A measuring head travels up and down a column inside a sheet shroud. Two fins carry it through the shroud's front, and this piece closes the front around them. Heights count from the stone under the column, widths from its centre line.

- The shroud's halves end 43.2 mm to each side. Their front face is the strip's front face.
- The fins are 10 mm thick, centred 36.5 mm to each side, and sweep from 136 to 722 mm high.
- Foot: a groove 2.5 mm wide, its floor at 12 mm. The column's cap sits at 856 mm.
- Four brackets, 12 mm wide, hold the piece from behind: two centred 22 mm out, 16 to 64 mm high; two centred 36 mm out, 766 to 814 mm high.
- A bar 44 mm wide behind it takes the pressure of hands; it should not show.
- Operators' hands come near the edges.
- Quantity: 120 a year.

The fins need two slots, and the rest of the front should be shut. I make one flat piece: a strip 60 mm wide between the fins, with a head 86 mm wide above them.

The strip's edges lie 30 mm out and the fins' inner faces 31.5 mm, so 1.5 mm stays free. The strip hides the 44 mm bar with 8 mm to spare on each side. The slots end at 797 mm, above the fins' highest point of 722 mm, and their upper corners are rounded.

The head closes the front to within 0.2 mm of each shroud half. It also gives the upper brackets metal to be welded to: they stand 30 to 42 mm out, where the narrow strip has none.

DC01 sheet of 1.5 mm stands in the foot groove with 0.5 mm on each face. It is laser-cut and needs no bend. The edges are brushed by hand to a 0.25 mm break, for fingers and for the paint.

The part in build123d (millimetres):

```python
"""Front strip. The saddle's fins run in the slots on both sides of it."""

from build123d import *

UP = (0, 0, 1)
RIGHT = (1, 0, 0)
BACK = (0, 1, 0)
SHEET = 1.5
SHEET_BREAK = 0.25  # panels that are too large to tumble have their cut edges brushed on both faces before folding and coating
SHROUD_TOP = 856
FLANGE_H = 16
FLANGE_GROOVE = 4
SHROUD_ZS = (FLANGE_H - FLANGE_GROOVE, SHROUD_TOP)
STRIP_X, STRIP_HEAD_X, SLOT_TOP = 30, 43, 797


def across(axis, at):
    """The sketch plane square to an axis. Its coordinates are (y, z), (x, z) or (x, y)."""
    return {"x": Plane.YZ.offset(at), "y": Plane.XZ.offset(-at), "z": Plane.XY.offset(at)}[axis]


def push(sketch, axis, span, mode=Mode.ADD):
    """Extrudes a flat sketch along an axis, between two coordinates."""
    extrude(across(axis, min(span)) * sketch, abs(span[1] - span[0]), dir={"x": RIGHT, "y": BACK, "z": UP}[axis], mode=mode)


def outline(points):
    """A sketch through corners (u, v) or (u, v, radius)."""
    with BuildSketch() as sketch:
        Polygon(*[point[:2] for point in points], align=None)
        for u, v, radius in [point for point in points if len(point) == 3]:
            fillet(sketch.vertices().sort_by_distance((u, v, 0))[0], radius)
    return sketch.sketch


def prism(axis, points, span, mode=Mode.ADD):
    push(outline(points), axis, span, mode)


def cut_edges(part, t=SHEET):
    """The edges along both faces of a sheet piece, but for round holes, which clinch nuts want sharp."""
    rims = [face for face in part.faces() if face.area < t * sum(edge.length for edge in face.edges()) / 2]
    edges = [edge for rim in rims for edge in rim.edges()]
    return [edge for edge in edges if edges.count(edge) == 1 and not edge.is_closed]


deburred = True

half = [(STRIP_X, SHROUD_ZS[0]), (STRIP_X, SLOT_TOP, 6), (STRIP_HEAD_X - 1.5, SLOT_TOP, 5), (STRIP_HEAD_X - 1.5, SLOT_TOP - 6),
        (STRIP_HEAD_X, SLOT_TOP - 6), (STRIP_HEAD_X, SHROUD_TOP)]
with BuildPart() as strip:
    prism("y", half + [(-x, *rest) for x, *rest in half[::-1]], (0, SHEET))
    if deburred:
        chamfer(cut_edges(strip.part), SHEET_BREAK)

result = strip.part
```
